This part joins a gearmotor, a bearing housing and a robot's side wall, and keeps the first two in line. Datum: the gearbox's face, z outwards; mm.

- Gearbox: 42 across, pilot 25 × 2.5 high, four M4 threads 8 deep on a circle of 35.
- Wall: 43 hole, outer face at z 8, M5 threads at 52 along by 30 up. The wall's lower edge is 29 below the axis, and nothing may hang beneath it.
- Housing: face at z 12, with a recess 46 wide and 6 deep. The recess's mouth is 50 wide for the first 1.15, and holds the housing's own O-ring, which seals on your outer face. It shares the M5 screws and has two M3 threads at ±30 along, to join it to you on the bench.
- A 24 mm coupling turns inside, up to the housing.

Torque reaction is 4 N m and wheel moment 5.3 N m. The wall joint sees road spray; an O-ring 46 × 1.5 is in stock. 800 a year.

Alignment is the point, so the bore, register and housing's seat are turned in one chucking; the spigot, wall seat and gearbox's face come next, square to that bore. 6061 is light and stiff enough; it is anodised against spray.

The 25 bore centres on the gearbox's pilot and lets the 24 coupling turn. A spigot of 42.6 enters the wall. The flange is 70 across and 4 thick, filling the space from wall to housing. Two flats, 54 apart, keep it 27 below the axis; a full round would hang 6 below the wall.

A register 3 high, 0.04 under 46, centres the housing. It fills half the recess and leaves 3 for the M4 button heads, which are 2.2 high.

The O-ring lies in a groove 1.15 deep, squeezed by 23 %, so the flange still seats metal on metal. The two M3 holes are countersunk from the wall's side, to leave that face flat.

The part in build123d (millimetres):

```python
"""Motor adapter. Carries the gearmotor and seats on the outside of the wall, metal on metal beside its O-ring. The origin is on the gearbox's face."""

from build123d import *

CLEAR = {3: 3.4, 4: 4.5, 5: 5.5, 6: 6.6}  # ISO 273, medium
MOTOR_PCD = 35
PILOT_D = 25
SPIGOT_D = 42.6
SPIGOT_L = 8
FLANGE_D = 70
FLANGE_FLATS = 54
ADAPTER_T = 4
FLANGE_SCREWS, JOIN_X = (52, 30), 30  # four M5 into the wall; two M3 hold adapter and housing together
SINK_D = 7
REGISTER_D = 46
REGISTER_H = 3
PILOT_PLAY = 0.04
GROOVE_D = 50
GROOVE_DEEP = 1.15
LEAD_IN = 0.5
ADAPTER_L = SPIGOT_L + ADAPTER_T + REGISTER_H
BOTH = (1, -1)
JOIN_SCREWS = [(s * JOIN_X, 0) for s in BOTH]
UP = (Align.CENTER, Align.CENTER, Align.MIN)


def corners(size, middle=(0, 0)):
    """The four corners of a rectangle."""
    return [(middle[0] + i * size[0] / 2, middle[1] + k * size[1] / 2) for i in BOTH for k in BOTH]


def turned(*points):
    """Half section of a round piece, as (radius, height)."""
    with BuildSketch(Plane.XZ) as section:
        with BuildLine():
            Polyline(*points, close=True)
        make_face()
    return section.sketch


r, spigot, register, bore, c = FLANGE_D / 2, SPIGOT_D / 2, (REGISTER_D - PILOT_PLAY) / 2, PILOT_D / 2, LEAD_IN
seat, top, end = SPIGOT_L, SPIGOT_L + ADAPTER_T, ADAPTER_L
with BuildPart() as adapter:
    revolve(turned((bore + c, 0), (spigot - c, 0), (spigot, c), (spigot, seat), (r - c, seat), (r, seat + c), (r, top - c), (r - c, top),
                   (register, top), (register, end - c), (register - c, end), (bore + c, end), (bore, end - c), (bore, c)), Axis.Z)
    Box(2 * FLANGE_D, FLANGE_FLATS, end, align=UP, mode=Mode.INTERSECT)
    with BuildSketch(Plane.XY.offset(seat)):  # groove of the wall's O-ring
        Circle(GROOVE_D / 2)
        Circle(REGISTER_D / 2, mode=Mode.SUBTRACT)
    extrude(amount=GROOVE_DEEP, mode=Mode.SUBTRACT)
    with PolarLocations(MOTOR_PCD / 2, 4, 45):
        Hole(CLEAR[4] / 2)
    with Locations(*corners(FLANGE_SCREWS)):
        Hole(CLEAR[5] / 2)
    with Locations(*[Location((*p, seat), (180, 0, 0)) for p in JOIN_SCREWS]):
        CounterSinkHole(CLEAR[3] / 2, SINK_D / 2, counter_sink_angle=90)

result = adapter.part
```
